Design the left crank of a hopping toy. It sits on the end of the drive shaft and swings the left hind leg. Pupils must be able to push it on and pull it off by hand, yet it must not walk off at 525 rpm.

All distances are outward from the toy's middle. The shaft is a steel hexagon, 3 mm across flats, ending at 25 mm. A groove of 2.8 mm diameter, 1.5 mm wide, is centred at 23 mm. The shaft's bearing ends at 12.5 mm, and your part locates the shaft against it. Lugs and posts near the shaft reach 18.7 mm. The body plate is 12.5 mm above the axis.

The leg turns on a sleeve held by a 3 mm tapping screw, and the sleeve's inner end must sit at 26.5 mm. Hopping needs a 5 mm throw; the slow gait wants three more throws of up to 7.5 mm. A landing puts 15 N on the leg's pin, and the shaft can give 26 mN m. 30,000 a year.

Holding by hand force alone calls for a grip plus a catch. The hexagon seat slides at 3.05 mm across flats and grips, at 2.96 mm, only within the last 2 mm of shaft. A bead there drops into the shaft's groove. Acetal is springy enough for the bead and is moulded in one shot.

A 6 mm hub reaches in to 12.75 mm, 0.25 mm from the bearing, and so locates the shaft. The 22 mm disc, 2 mm thick, starts at 19.5 mm, outside the lugs, and passes 1.5 mm under the body plate.

Four bosses at right angles give throws of 5, 6.6, 5.8 and 7.4 mm. They end at 26.5 mm, where the leg's sleeve sits. Each is 6.2 mm across, twice the screw, so that the thread does not split it. Webs 2.2 mm thick tie the bosses to the hub against the landing load. The hub's outer end is closed, which stops the shaft at full depth.

The model, in OpenSCAD:

```openscad
// Crank plate.

$fn = 96;

DRAFT = 1;
EDGE_R = 0.5;
LEAD_IN = 0.3;
CRANK_PRESS = 0.04;
FLOAT = 0.2;  // how far the bead is drawn outward from its bore, into the wall
PILOT_3 = 2.4;
CRANK_RADII = [5, 6.6, 5.8, 7.4];
CRANK_D = 22;
CRANK_Y = 19.5;
CRANK_THICK = 2;
CRANK_BOSS = 5;
CRANK_WEB = 2.2;
CRANK_HUB_D = 6;
CRANK_BOSS_D = 6.2;
// the hexagon seat has a tapered mouth, slides on the shaft and grips only beyond the bead
HEX_ENTRY = 4.5;
HEX_PLAY = 0.05;
NICK_AT = 23;
NICK_WIDE = 1.5;
BEAD_D = 3.2;
HEX_AF = 3;
OUTPUT_LONG = 50;
BEARING_OUT = 12.5;
CRANK_HUB_Y = BEARING_OUT + 0.25;  // the two crank hubs locate the output shaft

eps = 0.01;  // overlap of joined bodies and of cutters past the faces they open

function polar(r, angle) = [r * cos(angle), r * sin(angle)];

function slope(high, angle = DRAFT) = abs(high) * tan(angle);

O = [[0, 0]];

// Round bosses or cored pockets, d across at z0 and narrowing toward z1.
module post(places, d, z0, z1, taper = DRAFT) {
    high = abs(z1 - z0);
    for (place = places)
        translate([place[0], place[1], z0])
            rotate([z1 > z0 ? 0 : 180, 0, 0])
                translate([0, 0, -eps])
                    cylinder(h = high + eps,
                             r1 = d / 2 + slope(eps, taper),
                             r2 = d / 2 - slope(high, taper));
}

// Straight pin holes.
module bore(places, d, z0, z1) {
    for (place = places)
        translate([place[0], place[1], z0 - eps])
            cylinder(h = z1 - z0 + 2 * eps, d = d);
}

// Chamfers at the mouths of holes that run from z up (1) or down (-1).
module lead_in(places, d, z, way) {
    post(places, d + 2 * LEAD_IN, z, z + way * 1.5 * LEAD_IN, 45);
}

// A rib, to size at z0 and narrowing toward z1.
module pad(x0, x1, y0, y1, z0, z1) {
    root = [x1 - x0 + 2 * slope(eps), y1 - y0 + 2 * slope(eps)];
    high = z1 - z0 + eps;
    translate([(x0 + x1) / 2, (y0 + y1) / 2, z0 - eps])
        linear_extrude(height = high,
                       scale = [1 - 2 * slope(high) / root[0], 1 - 2 * slope(high) / root[1]])
            square(root, center = true);
}

// A hexagon hole up from z, widening by taper toward its mouth. Flats face along y.
module hexagon(across_flats, z, high, taper = 0) {
    translate([0, 0, z - eps])
        cylinder(h = high + eps,
                 r1 = (across_flats / 2 + slope(high + eps, taper)) / cos(30),
                 r2 = across_flats / 2 / cos(30),
                 $fn = 6);
}

// The drafted disc with its top edge rounded.
module disc() {
    steps = 24;
    z = CRANK_THICK - EDGE_R;
    r = CRANK_D / 2 - slope(z) - EDGE_R / cos(DRAFT);
    rotate_extrude()
        polygon(concat(
            [[0, 0], [CRANK_D / 2, 0]],
            [for (i = [0 : steps]) [r, z] + polar(EDGE_R, DRAFT + (90 - DRAFT) * i / steps)],
            [[0, CRANK_THICK]]
        ));
}

// The left crank: z outward from the disc's inner face; the hole in use lies on +x.
module crank_plate() {
    holes = [for (k = [0 : 3]) polar(CRANK_RADII[k], 90 * k)];
    top = CRANK_THICK + CRANK_BOSS;
    hub = CRANK_HUB_Y - CRANK_Y;
    bead = NICK_AT - CRANK_Y;
    half = NICK_WIDE / 2;

    difference() {
        union() {
            disc();
            post(O, CRANK_HUB_D, 0, hub);
            post(O, CRANK_HUB_D - 0.4, CRANK_THICK, top);
            post(holes, CRANK_BOSS_D, CRANK_THICK, top);
            pad(holes[2][0], holes[0][0], -CRANK_WEB / 2, CRANK_WEB / 2, CRANK_THICK, top);
            pad(-CRANK_WEB / 2, CRANK_WEB / 2, holes[3][1], holes[1][1], CRANK_THICK, top - 1);
        }
        bore(holes, PILOT_3, 0, top);
        lead_in(holes, PILOT_3, top, -1);
        hexagon(HEX_AF - CRANK_PRESS, hub, OUTPUT_LONG / 2 - CRANK_HUB_Y);
        hexagon(HEX_AF + HEX_PLAY, hub, bead - hub);
        hexagon(HEX_AF + HEX_PLAY, hub, HEX_ENTRY, 2 * DRAFT);
        lead_in(O, HEX_AF + 2 * LEAD_IN, hub, 1);
    }

    // the bead in the corners of the seat
    rotate_extrude()
        polygon([
            [BEAD_D / 2, bead - half / 3],
            [BEAD_D / 2 + FLOAT, bead - half],
            [BEAD_D / 2 + FLOAT, bead + half],
            [BEAD_D / 2, bead + half / 3]
        ]);
}

crank_plate();
```
